This is the beam of a load balancer's inner arm, level and swinging about a column at x = 0; heights count from its middle. A pad from x = -170 to 320, bolted to a 160 mm flange centred on x = 0, carries it from below, with screw heads beside it that leave just under 100 mm of width; an upright housing, 114 mm across and reaching 83 mm up and 80 mm down, joins its far end at x = 1,462; a control box bracket closes x = -170. It carries 1,020 N hung 960 mm beyond the housing and a 44 kg outer arm, which swings 150° to either side about the housing, and the load may tilt the housing by no more than 2 mrad. A 10 mm air tube rises through it at x = 0 from a fitting, 23 mm across, that a finger must reach from the side, a 4 mm tube leaves upward at x = 1,347, and hose clips want M5 threads in the other side at x = 264, 727 and 1,212, 16 mm up. 60 a year.

Tilt decides the section. For 140 × 80 × 10 mm box section, the slope beyond the pad, with the outer arm straight ahead, is (1,020 × 1,142² / 2 + 1,020 × 960 × 1,142) / (210,000 × 8.9 million) = 0.95 mrad. A tube only 100 mm deep would reach 2.3 mrad. With the outer arm square to the beam, though, the load twists it, and over the pad too, since a flat plate hardly resists twist. From the flange's edge at x = 80 to the housing's wall at 1,405 that makes 1,020 × 960 × 1,325 / (81,000 × 8.6 million) = 1.86 mrad; with up to 0.52 mrad of bending across that, the housing tilts by 1.9 mrad, just within the limit. A 6 mm wall would let it tilt by 2.9 mrad, 0.9 too much, and an 8 mm wall would still leave 2.3. Stress is about 24 MPa. The 80 mm width leaves almost 10 mm each side for the weld, clear of the screw heads.

S355 box section is sawn to length, and its far end is coped to the housing's 57 mm radius. The saw cut lies where the side walls' inner faces meet the housing, so their outer edges leave a groove for the weld.

The floor has a 25 mm hole for the fitting and a 16 mm drain hole. The roof has 16 mm holes at x = 0 and 1,347, wide enough for a rubber bush round each tube. A 32 mm hole in the side reaches the fitting. The clip holes are tapped in the 10 mm wall.

The part in CadQuery (millimetres):

```python
"""Inner tube."""

import math
import cadquery as cq

GROMMET_HOLE = 16
INNER_L, INNER_H, INNER_W, INNER_WALL, INNER_R, INNER_TAIL, INNER_Z = 1462, 140, 80, 10, 15, 170, 2440  # twist sets the wall; the corners are 1.5 walls
INNER_MID = INNER_Z + INNER_H / 2
FITTING_HOLE, HAND_HOLE, HAND_HOLE_AT = 25, 32, (15, 2480)  # for the fitting on the spindle, and to reach its collar from the far side
INNER_BUSHES = (0, INNER_L - 115)  # the supply leaves the arm at the first, a brake tube at the second
INNER_DRAIN = 1268
INNER_CLIPS = (264, 727, 1212)
CLIP_Z = 2505
CLIP_REACH = 21
CLIP_SCREW = 5
ELBOW_D = 114
COPE = math.sqrt((ELBOW_D / 2) ** 2 - (INNER_W / 2 - INNER_WALL) ** 2)  # from the elbow's axis back to the tube's sawn end


def hollow_section(plane, width, height, wall, radius, length):
    outer = plane.rect(width, height).extrude(length).edges("|X").fillet(radius)
    inner = plane.rect(width - 2 * wall, height - 2 * wall).extrude(length).edges("|X").fillet(radius - wall)
    return outer.cut(inner)


tube = hollow_section(
    cq.Workplane("YZ", origin=(-INNER_TAIL, 0, 0)),
    INNER_W, INNER_H, INNER_WALL, INNER_R, INNER_TAIL + INNER_L - COPE,
)
tube = (
    tube
    .cut(cq.Workplane("XY").center(INNER_L, 0).circle(ELBOW_D / 2).extrude(INNER_H, both=True))  # coped to the elbow housing
    .cut(cq.Workplane("XY").circle(FITTING_HOLE / 2).extrude(-INNER_H))
    .cut(cq.Workplane("XY").center(INNER_DRAIN, 0).circle(GROMMET_HOLE / 2).extrude(-INNER_H))
    .cut(cq.Workplane("XY").pushPoints([(x, 0) for x in INNER_BUSHES]).circle(GROMMET_HOLE / 2).extrude(INNER_H))
    .cut(cq.Workplane("XZ").center(HAND_HOLE_AT[0], HAND_HOLE_AT[1] - INNER_MID).circle(HAND_HOLE / 2).extrude(INNER_W))
    .cut(
        cq.Workplane("XZ")
        .pushPoints([(x, CLIP_Z + CLIP_REACH - INNER_MID) for x in INNER_CLIPS])
        .circle(CLIP_SCREW / 2)
        .extrude(-INNER_W)
    )  # M5
)

result = tube
```
